A camera hangs under a drone on two 10 mm aluminium rods. Each rod passes through two metal rings, 18 mm in bore and 4.4 mm thick, and something soft has to sit between ring and rod. It should keep the rotors' vibration from the camera. It should also hold the rod by friction, yet let a person pull the rod along to balance the aircraft. The load is up to 6.5 N at a ring, with the camera at the rods' ends, and three times that on landing. Screw heads come within 12.3 mm of the rod's axis above the rings, so stay inside that. It must stay in its ring when the rod is drawn through, and live outdoors. 8,000 a year.

A flanged rubber bush does all three jobs: it damps, it grips and it locks itself in the ring. EPDM stands sun and weather.

The groove is as wide as the ring, 4.4 mm. Its floor measures 18.4 mm, so the 18 mm bore squeezes it and it can't turn loose. Flanges of 24 mm stand 3 mm over the ring's edge on both sides and keep the grommet there when the rod is pulled; they still fold through the bore at assembly. Their radius of 12 mm leaves 0.3 mm to the screw heads.

The bore is 9.8 mm for a 10 mm rod. A rod in two grommets should then slide at about 60 N, an estimate to be tested. Lead-ins of 0.5 mm at both mouths help the rod in. The part is 9.5 mm long and is pressed in a mould that opens across its axis, between two core pins.

The model, in CadQuery:

```python
"""Grommet."""

import cadquery as cq

ROD_D = 10  # the rods that carry the camera
LEAD_IN = 0.5
HANGER_T = 4.4
HANGER_BORE = 18
GROMMET_D, GROMMET_W, GROMMET_EDGE = 24, 9.5, 0.8
GROMMET_WAIST = HANGER_BORE + 0.4  # squeezed by the ring
GROMMET_BORE = ROD_D - 0.2  # a hand draws a rail through its two grommets with about 60 N


def halved(points):
    """A whole outline from the half that lies above the x axis."""
    return points + [(x, -y) for x, y in reversed(points) if y]


r, w = GROMMET_BORE / 2, GROMMET_W / 2
section = [(GROMMET_WAIST / 2, HANGER_T / 2), (GROMMET_D / 2, HANGER_T / 2), (GROMMET_D / 2, w), (r + LEAD_IN, w), (r, w - LEAD_IN)]
half = cq.Sketch().polygon(halved(section) + section[:1]).vertices(">X").fillet(GROMMET_EDGE).reset()
grommet = cq.Workplane("XZ").placeSketch(half).revolve(360, (0, 0, 0), (0, 1, 0))

result = grommet
```
